Four magnets, each 15 x 8 x 2 mm, must move as one pack through 8 mm in a gripper, standing at ±2.81 and ±8.44 mm from the centre with like poles facing and their lower edges 5 mm below the underside of the part that carries them. That part slides in an aluminium pocket of 23.8 x 18.2 mm with 3.1 mm corners; when lowered, each magnet stands between two steel poles with 0.56 mm of air on either side, and the pole tips come within 0.5 mm of the part's underside; when raised, it stops against a steel plate 3.8 mm above the underside, through whose 9.6 mm hole it reaches into a room 8.6 mm wide and 12.6 mm high from the same datum. A 5.98 mm rod with an M4 stud 7 mm long pulls it up with as much as 226 N against the stop, while the magnets resist with 33 N; the yearly need is 800.

A steel carrier would short the magnets, so I mill this one from brass C360, which also slides well on aluminium.

- The plate is 23.5 x 17.9 mm. With 0.15 mm a side in the pocket, it cannot turn or let a magnet reach a pole.
- Each magnet has its own socket, 2.1 mm wide and 3 mm deep, which holds it against its neighbours' push. The bond covers about 90 mm² a magnet, so a quarter of 33 N loads it at 0.1 MPa.
- The sockets are 16.3 mm long over round ends, so the magnet's ends, with their corners broken, fit without filing. The 0.8 mm of floor above keeps the magnets close to the steel plate.
- An 8 mm boss rises to 12.3 mm. It has a 6 mm pilot bore, 2 mm deep, that centres the rod, and an M4 thread below.
- Below the thread, a 5 mm relief opens into the inner two sockets.

The model, in CadQuery:

```python
"""Carrier."""

import cadquery as cq

M4 = (4, 0.7, 3.3)
MOUTH = 0.25  # chamfer at the mouth of a hole
EDGE = 0.3  # broken edges and lead-ins
GLUE = 0.1  # a bond line
FOOTPRINT = 23
INNER_T = 2.5
OUTER_T = 1.5  # it carries one magnet's flux, the inner ones two
POLE_GAP = (FOOTPRINT - 3 * INNER_T - 2 * OUTER_T) / 4
PITCH = INNER_T + POLE_GAP
POCKET = (23.8, 18.2)
MAGNET_T = 2
MAGNET_X = [(k - 1.5) * PITCH for k in range(4)]
SOCKET = (MAGNET_T + GLUE, 16.3, 3)  # width, length over its round ends, depth
SOCKET_MOUTH = 0.2
GUIDE_PLAY = 0.3
CARRIER = [size - GUIDE_PLAY for size in POCKET]  # its flanks keep the pack from turning
CARRIER_R = 3
CARRIER_T = 3.8
CARRIER_BOSS = 8
TAP_ROOM = 5  # under the thread, between the inner sockets
PILOT = (6, 2)
STUD = 7
STUD_Z = SOCKET[2] + 0.3  # its tip, in the carrier
CARRIER_H = STUD_Z + STUD + PILOT[1]

width, length, depth = SOCKET
carrier = (
    cq.Workplane("XY")
    .rect(*CARRIER)
    .extrude(CARRIER_T)
    .edges("|Z")
    .fillet(CARRIER_R)
    .faces("<Z")
    .edges()
    .chamfer(EDGE)
)

# Each magnet stands on the floor of its own socket
sockets = (
    cq.Workplane("XY")
    .pushPoints([(x, 0) for x in MAGNET_X])
    .slot2D(length, width, 90)
    .extrude(depth)
)
carrier = carrier.cut(sockets)
mouths = [edge for mouth in carrier.faces("<Z").val().innerWires() for edge in mouth.Edges()]
carrier = carrier.newObject(mouths).chamfer(SOCKET_MOUTH)

# Boss with the rod's pilot bore and thread
boss = (
    cq.Workplane("XY", origin=(0, 0, CARRIER_T))
    .circle(CARRIER_BOSS / 2)
    .extrude(CARRIER_H - CARRIER_T)
    .faces(">Z")
    .edges()
    .chamfer(EDGE)
)
tap_room = cq.Workplane("XY").circle(TAP_ROOM / 2).extrude(depth)
carrier = (
    carrier.union(boss)
    .cut(tap_room)
    .faces(">Z")
    .workplane(origin=(0, 0, CARRIER_H))
    .cboreHole(M4[0], *PILOT)
    .faces(">Z")
    .edges(cq.selectors.RadiusNthSelector(0))
    .chamfer(MOUTH)
)

result = carrier
```
